This plate closes the motor cup of a robot joint and carries the rotor's rear bearing and the brake. Origin: joint axis, at the plate's top; x points to the wire port.

- Housing: 76 mm cup bore, rim at z −3; M3 posts at radius 44, on the diagonals.
- Bearing: 37 mm outside, z −5 to −12, held both ways. A 2 mm steel ring below clamps it, with four M2 threads on a 41 mm circle, on the diagonals.
- Brake bush: 12 mm, at (−29, 0). It takes a 3.1 kN sideways blow 6.65 mm above the plate.
- Board dowels: 3 mm, radius 33, at 150° and 330°.
- On top: a cable bracket, two M2 at (32.5, ±3.5); a heat conductor, two M3 from below at (±14, 30.5).
- Wires pass at (46, 0); three motor leads at (0, 35.5).
- Below: windings from z −11 outside radius 29, spinning magnets from z −15.
- Spinning with the rotor: a 32 mm hub through the plate's middle, and round it the brake's clutch, from z 0.5 out to radius 18, from z 2 to 21 and from z 5.9 to 27.
- 12,000 a year.

The brake's blow sets the thickness. On a 12 mm seat through 9 mm of plate, 3.1 kN gives 29 MPa directly and 213 MPa from its height, about 240 MPa together. 6061-T6 yields in bearing at about 390. A 7 mm plate would see about 360.

The plate is turned, so that the 37 mm bearing seat runs true to the 75.99 mm pilot in the cup. A 3 mm flange lies on the rim and posts. Above the bearing, a lip 1.5 mm wide stops its outer ring. The boss round it ends at z −11.85, 0.15 mm short of the bearing's face, so the steel ring clamps the bearing and not the boss. The ring's screws come from above, with sunk heads.

Milling adds the rest: a flat at x = 40 lets the wires by, and a 9 mm slot open to the edge takes the motor leads. The M3 heads for the heat conductor are sunk from below, clear of the windings.

CAD program (FreeCAD, mm):

```python
"""Large end plate."""

import math
import FreeCAD as App
import Part
from FreeCAD import Vector


def polar(r, degrees):
    return r * math.cos(math.radians(degrees)), r * math.sin(math.radians(degrees))


def angles(count, first=None):
    """Evenly spaced angles; half a step off the x axis unless the first is given."""
    return [(180 / count if first is None else first) + 360 * k / count for k in range(count)]


CLEAR = {2: 2.2, 3: 3.4}
LEAD = 0.5  # lead-in chamfer
EDGE = 0.3  # broken edge
TIGHT = 0.015  # on the radius of a press fit
CLOSE = 0.005  # off the radius of a pilot that centres the gear or a bearing, H6/h6
KEY_D = 3  # dowel pins that clock seams, tubes and force sensor
WALL = 3
POSTS = angles(4)  # standoffs that hold end plate, board and cap
END_PLATE, END_FLANGE, END_LIP = 9, 3, 5
RETAINER_THICK, RETAINER_RIM, RETAINER_NIP = 2, 4, 0.15
RETAINER_SCREWS, RETAINER_SCREW, RETAINER_WELL = angles(4), (2, 10), 4.3
BOARD_PIN_TURNS = (150, 330)  # dowels from the end plate into a hole and a slot of the board
BRACKET_REACH, BRACKET_PITCH, BRACKET_SCREW = 11.5, 7, (2, 5)
BRACKET_OFF_CUP = 3
BRIDGE_FOOT, BRIDGE_BACK, BRIDGE_SCREW_X, BRIDGE_WELL = 27.5, 33.5, 14, (6, 3.3)

joint_r = 58
bearing = (25, 37, 7)
stator_r = 38
post_r = 44
star_r = 27
# At full speed the brake ring strikes its pin with 0.24 J, 3.1 kN at most: 180 MPa in the bush's mouth, and 240 in its seat.
bush_seat_r = 6
dowel_r = 33

boss = END_LIP + bearing[2] - RETAINER_NIP  # depth of the end plate's boss
bearing_r = bearing[1] / 2
lip_r, retainer_r, retainer_pcr = bearing_r - 1.5, bearing_r + RETAINER_RIM, bearing_r + RETAINER_RIM / 2
plate_r = post_r + 4
cup_r = stator_r + WALL
pin_r = star_r + 2
lead_r = stator_r - 2.5  # where the phase leads leave the winding
LEAD_SLOT = 9


def section(points):
    """The half section of a round piece from (radius, height) points."""
    loop = [Vector(0, r, z) for r, z in points]
    return Part.Face(Part.makePolygon(loop + loop[:1]))


def end_plate_outline():
    pilot_r = stator_r - CLOSE
    return [
        (bearing_r, -boss + EDGE), (bearing_r + EDGE, -boss),
        (retainer_r - EDGE, -boss), (retainer_r, -boss + EDGE),
        (retainer_r, -END_PLATE),
        (pilot_r - LEAD, -END_PLATE), (pilot_r, -END_PLATE + LEAD),
        (pilot_r, -END_FLANGE),
        (plate_r - EDGE, -END_FLANGE), (plate_r, -END_FLANGE + EDGE),
        (plate_r, -EDGE), (plate_r - EDGE, 0),
        (lip_r + EDGE, 0), (lip_r, -EDGE),
        (lip_r, -END_LIP), (bearing_r, -END_LIP),
    ]


def retainer_sunk():
    """How deep the heads of the retainer's screws lie in the end plate."""
    return END_LIP + bearing[2] + RETAINER_THICK - RETAINER_SCREW[1]


bottom = -boss - 1
through = boss + 2


def through_hole(r, x, y):
    return Part.makeCylinder(r, through, Vector(x, y, bottom))


def lead_slot():
    """The slot for the phase leads, open at the rim."""
    half, end = LEAD_SLOT / 2, lead_r + 30
    a, b = Vector(half, lead_r, bottom), Vector(-half, lead_r, bottom)
    c, d = Vector(-half, end, bottom), Vector(half, end, bottom)
    wire = Part.Wire([
        Part.Arc(a, Vector(0, lead_r - half, bottom), b).toShape(),
        Part.LineSegment(b, c).toShape(),
        Part.LineSegment(c, d).toShape(),
        Part.LineSegment(d, a).toShape(),
    ])
    return Part.Face(wire).extrude(Vector(0, 0, through))


piece = section(end_plate_outline()).revolve(Vector(0, 0, 0), Vector(0, 0, 1), 360)

cuts = [through_hole(CLEAR[3] / 2, *polar(post_r, turn)) for turn in POSTS]
cuts += [through_hole(KEY_D / 2 - TIGHT, *polar(dowel_r, turn)) for turn in BOARD_PIN_TURNS]
cuts.append(through_hole(bush_seat_r, -pin_r, 0))
cuts.append(Part.makeBox(joint_r, 2 * joint_r, through, Vector(cup_r - 1, -joint_r, bottom)))
cuts.append(lead_slot())

for turn in RETAINER_SCREWS:
    x, y = polar(retainer_pcr, turn)
    sunk = retainer_sunk()
    cuts.append(through_hole(CLEAR[2] / 2, x, y))
    cuts.append(Part.makeCylinder(RETAINER_WELL / 2, sunk, Vector(x, y, -sunk)))

for y in (BRACKET_PITCH / 2, -BRACKET_PITCH / 2):
    x = cup_r + BRACKET_OFF_CUP - BRACKET_REACH
    cuts.append(Part.makeCylinder(BRACKET_SCREW[0] / 2, BRACKET_SCREW[1], Vector(x, y, -BRACKET_SCREW[1])))

for x in (BRIDGE_SCREW_X, -BRIDGE_SCREW_X):
    y = (BRIDGE_FOOT + BRIDGE_BACK) / 2
    cuts.append(through_hole(CLEAR[3] / 2, x, y))
    cuts.append(Part.makeCylinder(BRIDGE_WELL[0] / 2, BRIDGE_WELL[1], Vector(x, y, -END_PLATE)))

for tool in cuts:
    piece = piece.cut(tool)

result = piece
Part.show(result)
```
